Please design the propeller for a small underwater vehicle that cruises at 0.7 m/s and reaches 1 m/s. At 1 m/s the motor turns at 1,056 rpm with about 0.39 N m, for an expected thrust of 26 N; its current limit allows 0.6 N m.

Take the hub's forward face as datum. The shaft is 10 mm, with a 3 mm cross pin, 20 long, centred 3 mm aft of the datum. The pin takes both torque and forward thrust. An M8 right-hand thread starts 29.5 mm aft, and a spinner nut of 30 mm diameter clamps the hub from behind. The housing ahead is also 30 mm across and ends 4 mm before the datum. In the blades' plane the frame comes within 81 mm of the shaft's axis.

It runs in seawater, sometimes among weed. We need two a year.

Twisted blades at two a year suit powder printing: PA12 needs no mould and no five-axis milling, and it doesn't corrode.

There are three blades, about 138 mm across, which leaves about 12 mm to the frame. The pitch is 110 mm: at 1,056 rpm that advances 1.9 m/s, so at 1 m/s the blades work with ample slip. Chord grows from about 24 mm at the hub to 50 mm at 48 mm radius, and thickness falls from 5 to 2 mm. A third of the thrust, 8.7 N about 33 mm from the hub, bends the root with roughly 6 MPa.

The hub is 30 × 30 mm, flush with housing and spinner, and bored 10.2 mm. A slot 3.05 mm wide in its forward face takes the pin. Powder printing holds only about ±0.2 mm, so bore and slot may come out too tight: after printing, open the bore with a 10.2 mm drill and file the slot until it drops over the pin. At 0.6 N m each end of the pin presses with 40 N on about 15 mm², or 2.7 MPa. The propeller is left-handed, so driving ahead tightens the nut.

The model, in CadQuery:

```python
"""Propeller. The hub's forward face is at z = 0 and aft is +Z.

HUB_Z and DRIVE_PIN_Z count from the motor housing's flange, 100 ahead of that face; AFT is here only +X, outward along the first blade.
"""

import math
import cadquery as cq

PROP_PITCH = 110
BLADES = 3
BLADE_EDGE = 0.6
HUB_D = 30
HUB_L = 30
BLADE = [(12, 22, 5), (22, 30, 4.6), (35, 43, 3.8), (48, 50, 3.1), (58, 45, 2.6), (65, 31, 2.2), (68.8, 13, 2)]  # radius, chord, thickness of each section
HUB_Z = 100
DRIVE_PIN_Z = 103
SIDES = (1, -1)
AFT = (1, 0, 0)

sections = []  # left-handed, so that going ahead tightens the spinner; each section lies at its pitch angle
for r, chord, thick in BLADE:
    plane = cq.Plane(origin=(r, 0, HUB_L / 2), xDir=(0, 2 * math.pi * r, -PROP_PITCH), normal=AFT)
    x = chord / 2 - BLADE_EDGE
    section = cq.Workplane(plane).moveTo(x, BLADE_EDGE)
    for s in SIDES:
        section = (
            section
            .threePointArc((0, s * thick / 2), (-s * x, s * BLADE_EDGE))
            .threePointArc((-s * chord / 2, 0), (-s * x, -s * BLADE_EDGE))
        )
    sections.append(section.close().val())
blade = cq.Workplane(obj=cq.Solid.makeLoft(sections))

propeller = cq.Workplane("XY").circle(HUB_D / 2).extrude(HUB_L)
for i in range(BLADES):
    propeller = propeller.union(blade.rotate((0, 0, 0), (0, 0, 1), i * 360 / BLADES))
propeller = propeller.cut(cq.Workplane("XY").circle(5.1).extrude(HUB_L))

# the drive pin's slot
slot = cq.Workplane("YZ").slot2D(2 * (DRIVE_PIN_Z - HUB_Z) + 3.05, 3.05, 90).extrude(10.5, both=True)

result = propeller.cut(slot)
```
